Service staff identify a server's front module by its part number, which they read with the cover off.

- Place: a flat area of galvanised steel deck, 45 mm wide and 26 mm deep, between a cable clip and two other labels.
- A cable harness lies over the deck and may rub on the label.
- It must stay legible and stuck down for the server's life, in warm, dry air.
- Nothing may stand up that a cable could catch.
- 30,000 a year, one on each module.

A printed self-adhesive film is enough here, as the steel is flat and dry. I choose white polyester (PET), 0.1 mm thick: it resists rubbing and warmth better than paper, and is too thin for a cable to catch on.

The label is 24.5 x 10 mm, so it fits the free area with room for placing it by hand. Its corners have a radius of 0.8 mm, because a sharp corner is the first place to lift when a cable drags over it. A steel-rule die cuts the outline, corners included, in one stroke.

CAD program (OpenSCAD, mm):

```openscad
// Part label.

$fn = 96;

FILM = 0.1;
LABEL_R = 0.8;
LABEL = [24.5, 10];

module part_label() {
    linear_extrude(FILM)
        offset(r = LABEL_R)
            square([LABEL.x - 2 * LABEL_R, LABEL.y - 2 * LABEL_R], center = true);
}

part_label();
```
